This plate closes a robot joint's motor, holds the rear bearing and guides the pin of a safety brake. z = 0 is the housing's deck, positive outward.

- Housing bore 60.04 mm, concentric with the motor.
- Windings inside it, up to 55.6 mm across, end at z = −2.5.
- Bearing 15 × 24 × 5 at z = −2.5 to 2.5. It takes 170 N of thrust both ways. A ring 35 mm across and 2 thick clamps it, with three M2 screws on a 28.5 circle at 60°, 180° and 300°.
- Posts with M3 studs at radius 36.5, at the same angles, screw into the deck.
- Brake pin, 6.44 mm, at radius 32.3 and 120°, travels 2.5. Its 7.5 mm collar must stop at z = 0.
- A star, 31 mm in radius, turns at z = 5.5 and strikes the pin sideways.
- Wires pass on the 0° side, beyond 32.5 mm from the axis.

The bearing has to share the motor's axis, so seat and pilot are turned true to each other in 6061-T6; the flat and holes are milled.

The pilot is 60.08 mm across and 3.5 deep, a light press in the housing, so no play reaches the air gap. Behind it the plate is hollowed to z = −1.5, 1 mm clear of the windings.

The bearing rests on a 1 mm lip. It stands 0.15 mm above the floor of the clamp ring's pocket, so the ring bears on the bearing before it meets the plate. The ring then ends level with the plate at z = 4.5, 1 mm under the star.

The pin runs in a 6.5 mm hole at least 4.5 mm long, its only guide against the side blow. An 8.5 mm relief below lets the collar rise to z = 0.

A flat 32.5 mm from the axis lets the wires by. The posts clamp the plate through three 3.4 mm holes.

CAD program (build123d, mm):

```python
"""Large end shield. It carries the rear bearing and is the brake pin's only guide; its pilot sits without play in the housing's bore, above the stator, and the wires pass its flat."""

import math
from build123d import *

PORT_WALL = 4
SPIGOT_END_PLAY = 0.1
SPIGOT_PAST_BAND = 0.6
KEY_D = 4
KEY_END_PLAY = 0.3
RUNNING_GAP = 1.5
LEAD_IN = 0.4
M3_CLEAR = 3.4
GLUE_GAP = 0.02
BULKHEAD = 5
SLEEVE_WALL = 2.5
POST_ANGLES = (60, 180, 300)
POST_BOSS_R = 3
FLANGE_WEB = 4
FLANGE_PILOT = 1.5
BEARING_D = 24
BEARING_W = 5
BEARING_LIP_D = 21
BEARING_BOSS_R = 15
RETAINER_D = 35
RETAINER = 2
RETAINER_NIP = 0.15
RETAINER_CIRCLE = 14.25
SEAL_STOP = 1
GROOVE_INSET = 3
PILOT_PRESS = 0.02
NOSE_SEAL_W = 3
TUBE_BEARING_DEPTH = 8
WIRE_TUBE_SEAT = 5
SHIELD, SHIELD_HUB, SHIELD_PILOT, PILOT_WALL, SHIELD_BOSS_R = 5, 1.5, 3.5, 1.5, 13
REAR_BEARING = 2.5  # its underside lies this far below the deck
BEARING_WAVE = 1.5
BRAKE_ANGLE = 120
PIN_D = 6.5
PIN_RELIEF_D = 8.5
PIN_OUTSET = 2.3  # from the stator's outside
ENCODER_T = 1
ENCODER_CHIP = 0.9
ENCODER_AIR = 0.3
ENCODER_GAP = ENCODER_CHIP + ENCODER_AIR
ENCODER_SHIM = 0.5
ENCODER_HUB = 4.5
BOARD = 1.6
BOARD_POST = 12
PLATE = 1
SHIELD_FACE = BEARING_W - REAR_BEARING + RETAINER  # this and the next rises: above the deck that the end shield sits on
BOARD_RISE = SHIELD + BOARD_POST


class JointSize:
    """One of three joint sizes. Its origin is where the joint's axis (z, toward the cap) meets the side port's axis (x)."""

    def __init__(self, **sizes):
        vars(self).update(sizes)
        self.barrel = self.r + 0.5
        self.bore = self.r - PORT_WALL
        self.spigot = self.band + SPIGOT_PAST_BAND
        self.port_depth = self.spigot + SPIGOT_END_PLAY
        self.key_angles = (360 / self.screws, 180)  # uneven, so that a link goes on one way only
        self.key_slot = (self.spigot + KEY_D) / 2 + KEY_END_PLAY
        self.skirt_end = RUNNING_GAP - self.out
        self.place_gear()
        self.floor = self.bulkhead + BULKHEAD
        self.washer_seat = self.bulkhead + SEAL_STOP
        self.bearing_seat = self.washer_seat + BEARING_WAVE
        self.bearing_top = self.bearing_seat + BEARING_W
        self.boss_r, self.boss_top = min(self.gap_r, BEARING_BOSS_R), self.bearing_top - 0.5
        self.stack_top = self.deck - SHIELD_HUB - 1 - self.winding
        self.stack_seat = self.stack_top - self.stack
        self.sleeve = self.stator_r + SLEEVE_WALL
        self.pin_r = self.stator_r + PIN_OUTSET
        self.shield_r = self.post_r + 3.5
        self.board_z = self.deck + BOARD_RISE
        self.board_top = self.board_z + BOARD
        self.nose_track_end = self.nose_seal + NOSE_SEAL_W + 0.5
        self.tube_foot = self.nose_seal - WIRE_TUBE_SEAT
        self.tube_top = self.board_top + ENCODER_GAP + ENCODER_HUB
        self.shaft_top = self.board_z - ENCODER_GAP - ENCODER_T - ENCODER_SHIM
        self.tube_bearing = self.shaft_top - TUBE_BEARING_DEPTH
        self.plate_z = self.board_top + self.plate_post
        self.cap_seat = self.plate_z + PLATE + self.cap_post
        self.rim_high = self.rim + self.barrel * math.tan(math.radians(self.slope))
        self.rim_low = 2 * self.rim - self.rim_high
        self.rim_plane = Plane(Pos(0, 0, self.rim) * Rot(0, -self.slope, 0))
        self.port_face = Pos(self.port, 0, 0) * Rot(0, 90, 0)


class HatJoint(JointSize):
    """Its gear is a unit with its own bearing: the hat's 200 teeth are held, the spline's 202 turn."""

    ratio = 101

    def place_gear(self):
        self.spline_face = self.flange_face = FLANGE_WEB - FLANGE_PILOT - self.out
        self.ring_face = self.spline_face + self.spline + 0.5
        self.cam_stop = self.spline_face + self.spline + 3
        self.gear_seat = self.bulkhead = self.ring_face + self.ring + self.brim
        self.land_r = self.spline_r + 0.5
        self.nose_seal = self.spline_face - NOSE_SEAL_W - 0.5
        self.wire_exit = self.nose_seal - WIRE_TUBE_SEAT
        self.brim_ring_r, self.flange_ring_r = self.gear_circle - GROOVE_INSET, self.flange_circle - GROOVE_INSET
        self.gear_bore = [(self.gear_r + LEAD_IN, self.skirt_end), (self.gear_r, self.skirt_end + LEAD_IN), (self.gear_r, self.gear_seat)]


LARGE = HatJoint(
    name="Large", r=45, out=59.85, port=60, band=8, blend=4, rim=37.5, slope=15, top=62, lean=4, dome=300, edge=6, cap_draft=3,
    wall=3, screws=10, gear="high-torque hat unit 17", gear_r=40, gear_circle=37, gear_screws=12, gear_screw=25, teeth_r=21.6,
    spline=6.5, spline_r=30, flange_circle=27, flange_screws=12, ring=17, brim=3, roller=3,
    stator_r=30, gap_r=21.5, rotor_bore=33, stack=20, winding=4.5, deck=13,
    post_r=36.5, board_r=40.5, plate_post=11, cap_post=8, wave_washers=3, wave_strip=0.3,
    gauge=22, grip_d=4, plate_hole=8, bush_nose=12.5,
)
DOWN = (Align.CENTER, Align.CENTER, Align.MAX)
EASED = (chamfer, LEAD_IN)


def half_section(*corners):
    """The sketch of a round piece: corners (radius, z), each followed by chamfer or fillet and its size if it has one."""
    with BuildSketch(Plane.XZ) as section:
        Polygon(*[corner[:2] for corner in corners], align=None)
        for r, z, treat, size in (corner for corner in corners if len(corner) > 2):
            treat(section.vertices().sort_by_distance((r, z))[0], size)
    return section.sketch


def around(radius, angles, z=0):
    return [Rot(0, 0, angle) * Pos(radius, 0, z) for angle in angles]


def retainer_screws(z):
    return around(RETAINER_CIRCLE, POST_ANGLES, z)


j = LARGE

seat, lip, pocket, floor = BEARING_D / 2, BEARING_LIP_D / 2, RETAINER_D / 2 + 0.2, SHIELD_FACE - RETAINER - RETAINER_NIP
pilot, hollow, rim = j.stator_r + GLUE_GAP + PILOT_PRESS, j.stator_r - PILOT_WALL, j.post_r - POST_BOSS_R
with BuildPart() as shield:
    revolve(half_section(
        (lip, -SHIELD_PILOT), (SHIELD_BOSS_R, -SHIELD_PILOT), (SHIELD_BOSS_R, -SHIELD_HUB), (hollow, -SHIELD_HUB), (hollow, -SHIELD_PILOT),
        (pilot, -SHIELD_PILOT, chamfer, 0.3), (pilot, 0), (j.shield_r, 0), (j.shield_r, SHIELD, *EASED), (rim, SHIELD), (rim, SHIELD_FACE),
        (pocket, SHIELD_FACE), (pocket, floor), (seat, floor, chamfer, 0.3), (seat, -REAR_BEARING), (lip, -REAR_BEARING)), Axis.Z)
    split(bisect_by=Plane.YZ.offset(j.sleeve), keep=Keep.BOTTOM)
    with Locations(around(j.post_r, POST_ANGLES)):
        Hole(M3_CLEAR / 2)
    with Locations(retainer_screws(floor)):
        Hole(1)
    with Locations(around(j.pin_r, [BRAKE_ANGLE])):
        Hole(PIN_D / 2)
        Cylinder(PIN_RELIEF_D / 2, SHIELD_PILOT, align=DOWN, mode=Mode.SUBTRACT)

result = shield.part
```
